A pool cleaner trails a whipping hose, fed through the rear wall of its tower. This part joins that hose to the supply inside and lets the user set its flow. Datum: the hose's axis at the wall's outer face; rearward positive.
- Wall: 2.5 mm thick. Hole 12.7 mm, with a slot 10.6 mm high that runs to 13.4 mm on the left. A 4 mm screw hole lies 12 mm above the axis.
- Trailing hose: 9.5 mm bore, 16 mm outside, from +18.5 mm rearward, with a snap clamp.
- Supply tube: 9.5 mm bore, from below, on an upright axis at -15 mm. It ends 8.5 mm below the hose's axis.
- Setting: an M5 x 16 screw from the left, at +10 mm, that can be reached from outside.
- Water at 2.1 bar. A 30 N tug on the hose.
- 40,000 a year.

The tug decides which way it goes in. I put the part through the wall from inside, so that a 3 mm flange bears on the wall, and its one 3.5 mm screw only keeps it from turning or falling back. The barb is the weakest section, with over 35 mm², so 30 N is under 1 MPa there.

The boss for the M5 screw stands out to 13 mm on the left. It passes the wall through the slot, and the flange covers the slot afterwards.

Elbow and connector are one ASA moulding, which saves a joint under pressure. The long bore, 5.7 to 6.7 mm, and the inlet barb are cored by two slides that meet at the corner. The side hole is tapped after moulding. At the screw the bore is about 6.2 mm, so a fully driven M5 still lets some water past on both sides and can't shut the hose off.

The part in CadQuery (millimetres):

```python
"""Tail connector. x points to the left, y to the rear and z up; the brief's datum lies at (0, 172, 114)."""

import math
import cadquery as cq

CORE_DRAFT = 0.6
TYRE_D = 185
AXLE_Z = TYRE_D / 2
TOWER_Y = 172
TOWER_WALL = 2.7
SMALL_PILOT = 2.75
BARB_D = 9.5
BARB_BORE = 6
BARB_L = 16
BARB_RIDGE = 0.55
TAIL_Z = 114
TAIL_SCREW = (0, 126)
TAIL_ELBOW_Y = 157
ELBOW_DROP = 8
CONNECTOR_D = 12.4
THROTTLE_Y, THROTTLE_X, THROTTLE_BOSS_D, TAIL_BARB_Y = 182, 13, 10.2, 190


def slope(depth, angle):
    return depth * math.tan(math.radians(angle))


def rod(start, end, d, end_d=None):
    """A cylinder or cone from one point to another."""
    start = cq.Vector(*start)
    way = cq.Vector(*end) - start
    if end_d in (None, d):
        return cq.Workplane(obj=cq.Solid.makeCylinder(d / 2, way.Length, start, way))
    return cq.Workplane(obj=cq.Solid.makeCone(d / 2, end_d / 2, way.Length, start, way))


def pilot(mouth, end, d):
    """A cored hole for a tapping screw: d a third of the way in, and drafted."""
    taper = 2 * slope(math.dist(mouth, end), 0.52)
    return rod(mouth, end, d + taper / 3, d - 2 * taper / 3)


def tower_face(z):
    """The inner face of the tower's rear wall, which leans back for draft."""
    return TOWER_Y - TOWER_WALL + slope(z - AXLE_Z, 0.5)


def barb(plane, start=-1.0):
    """A tail for 3/8 inch tube, along the plane's y axis."""
    r = BARB_D / 2
    return (
        cq.Workplane(plane)
        .polyline([(0, start), (r, start), (r, BARB_L - 5), (r + BARB_RIDGE, BARB_L - 4.6), (r - 0.4, BARB_L), (0, BARB_L)])
        .close()
        .revolve(360, (0, 0, 0), (0, 1, 0))
    )


THROTTLE_D = 5

(screw_x, screw_z), reach, r = TAIL_SCREW, THROTTLE_X + 3, CONNECTOR_D / 2
inlet_z = TAIL_Z - ELBOW_DROP
inside = tower_face(TAIL_Z) - 1.5

# The flange: a rounded plate, cut to the drafted faces
plate = (
    cq.Workplane("XZ", origin=(0, TOWER_Y, 0))
    .polyline([(-9, TAIL_Z - 9), (reach, TAIL_Z - 9), (reach, TAIL_Z + 8), (4.6, screw_z + 5), (-4.6, screw_z + 5), (-9, TAIL_Z + 5)])
    .close()
    .extrude(8)
    .edges("|Y and <X").fillet(6)
    .edges("|Y and >X").fillet(4)
    .edges("|Y and >Z").fillet(3)
)
drop = slope(20, 0.55)
section = [(-20, -drop), (0, 0), (20, -drop), (20, drop - 3), (0, -3), (-20, drop - 3)]
low, high = TAIL_Z - 10, screw_z + 6
flange = (
    cq.Workplane("XY", origin=(0, 0, low))
    .polyline([(x, tower_face(low) + y) for x, y in section])
    .close()
    .workplane(offset=high - low)
    .polyline([(x, tower_face(high) + y) for x, y in section])
    .close()
    .loft(ruled=True)
)

# The body, with a round nose at the elbow
nose = (5.5, TAIL_ELBOW_Y - 5.4)
profile = (
    cq.Sketch()
    .polygon([
        (0, TAIL_ELBOW_Y - 5.4),
        nose,
        (5.6, inside),
        (r, inside),
        (r, TAIL_BARB_Y - 0.4),
        (BARB_D / 2, TAIL_BARB_Y),
        (0, TAIL_BARB_Y),
        (0, TAIL_ELBOW_Y - 5.4),
    ])
    .vertices(cq.selectors.NearestToPointSelector((*nose, 0)))
    .fillet(4.5)
)
body = cq.Workplane("XY", origin=(0, 0, TAIL_Z)).placeSketch(profile).revolve(360, (0, 0, 0), (0, 1, 0))

connector = (
    plate.intersect(flange)
    .union(body)
    .union(rod((0, TAIL_ELBOW_Y, TAIL_Z), (0, TAIL_ELBOW_Y, inlet_z), 10.4, 10.8))
    .union(barb(cq.Plane((0, TAIL_ELBOW_Y, inlet_z), (1, 0, 0), (0, 1, 0))))
    .union(barb(cq.Plane((0, TAIL_BARB_Y, TAIL_Z), (1, 0, 0), (0, 0, 1))))
    .union(rod((screw_x, inside, screw_z), (screw_x, TOWER_Y - 13, screw_z), 7.2))
    .union(rod((0, THROTTLE_Y, TAIL_Z), (THROTTLE_X, THROTTLE_Y, TAIL_Z), THROTTLE_BOSS_D, THROTTLE_BOSS_D - 0.6))
)

# The cores of the long bore, of the inlet barb and of the screw's hole
bore = rod((0, TAIL_ELBOW_Y - 3.2, TAIL_Z), (0, TAIL_BARB_Y + BARB_L + 1, TAIL_Z), 5.7, 6.7)
inlet_top, inlet_end = TAIL_Z - 1.5, inlet_z - BARB_L - 1
inlet_bore = rod(
    (0, TAIL_ELBOW_Y, inlet_top),
    (0, TAIL_ELBOW_Y, inlet_end),
    BARB_BORE,
    BARB_BORE + 2 * slope(inlet_top - inlet_end, CORE_DRAFT),
)
screw_hole = pilot((screw_x, TOWER_Y, screw_z), (screw_x, TOWER_Y - 14, screw_z), SMALL_PILOT)
throttle_hole = rod((THROTTLE_X, THROTTLE_Y, TAIL_Z), (0, THROTTLE_Y, TAIL_Z), THROTTLE_D)

result = connector.cut(bore).cut(inlet_bore).cut(screw_hole).cut(throttle_hole)
```
